- Sits on the upper end of an upright spindle, under a rotary water union. It must keep the union's drip out of the motor below, and offer places to trim the rotor's balance at this end.
- Heights count from the top of the motor's end cap. The shaft is 29.97 mm in diameter and ends at 16.
- The shaft leaves the cap through a fixed lip, 36 mm outside and 5 high.
- The union's housing, 44 mm in diameter, starts at 26. A power socket stands beside the shaft, from 30 mm off the axis outward, and reaches up to 20.
- Speed: up to 7,000 rpm.
- Deionised water drips on it; the room is at 20 to 25 °C.
- 60 a year, one per spindle.

Water that lands here has to leave outward and must not creep down the shaft. The part is therefore a small bell: a hub 9 high and 52 across, with a skirt that hangs 5 lower round the cap's lip. The skirt's bore of 40 clears the 36 lip by 2 all round, and overlaps it by 3 in height. There are also 2 mm over the lip and 2 under the skirt, so nothing rubs. At full speed the rim throws drops off at 733 rad/s × 0.026 m = 19 m/s. Its radius of 26 stays 4 clear of the socket.

The bell alone does not keep the shaft dry. The bore of 30 leaves a gap of (30 − 29.97) / 2 = 0.015 mm round the shaft, open at the top and at the screw holes, and while the spindle stands, water could creep through it into the motor. The slinger therefore goes on with neutral-cure silicone sealant all round its bore, on the (9 − 4) / 2 = 2.5 mm above the holes and the same below them. The sealant is spread in the bore and not on the shaft: the shaft's end then pushes the surplus up, away from the lip, and it is wiped off the top and out of the holes. It stays flexible, so the slinger can be twisted off again, and is renewed each time.

Eight M4 holes run radially through the hub to the 30 bore. Set screws in two opposite ones grip the shaft, and the other six take trim screws. One gram at 20 mm radius pulls with 0.001 × 0.020 × 733² = 10.7 N, so small screws are enough.

It is turned from hollow bar in stainless 304, as water drips on it; the holes are drilled and tapped in a jig.

The part in FreeCAD (millimetres):

```python
"""Slinger. z = 0 is the hub's underside, 7 above the top of the end cap."""

import math

import FreeCAD as App
import Part
from FreeCAD import Vector

SHAFT_TAIL = 30
SLINGER_D = 52
SLINGER_HUB = 9
SLINGER_SKIRT = (40, 5)
SLINGER_HOLES = 8


def rod(d, z0, z1):
    return Part.makeCylinder(d / 2, z1 - z0, Vector(0, 0, z0))


skirt, drop = SLINGER_SKIRT
slinger = rod(SLINGER_D, -drop, SLINGER_HUB)
# The bore is sealed to the shaft with silicone, above and below the holes
slinger = slinger.cut(rod(SHAFT_TAIL, -drop - 1, SLINGER_HUB + 1))
slinger = slinger.cut(rod(skirt, -drop - 1, 0))

# Radial holes, from inside the bore to just past the rim
for k in range(SLINGER_HOLES):
    angle = 2 * math.pi * k / SLINGER_HOLES
    outward = Vector(math.cos(angle), math.sin(angle), 0)
    start = outward * (SLINGER_D / 4) + Vector(0, 0, SLINGER_HUB / 2)
    slinger = slinger.cut(Part.makeCylinder(4 / 2, SLINGER_D / 4 + 1, start, outward))

result = slinger
Part.show(result)
```
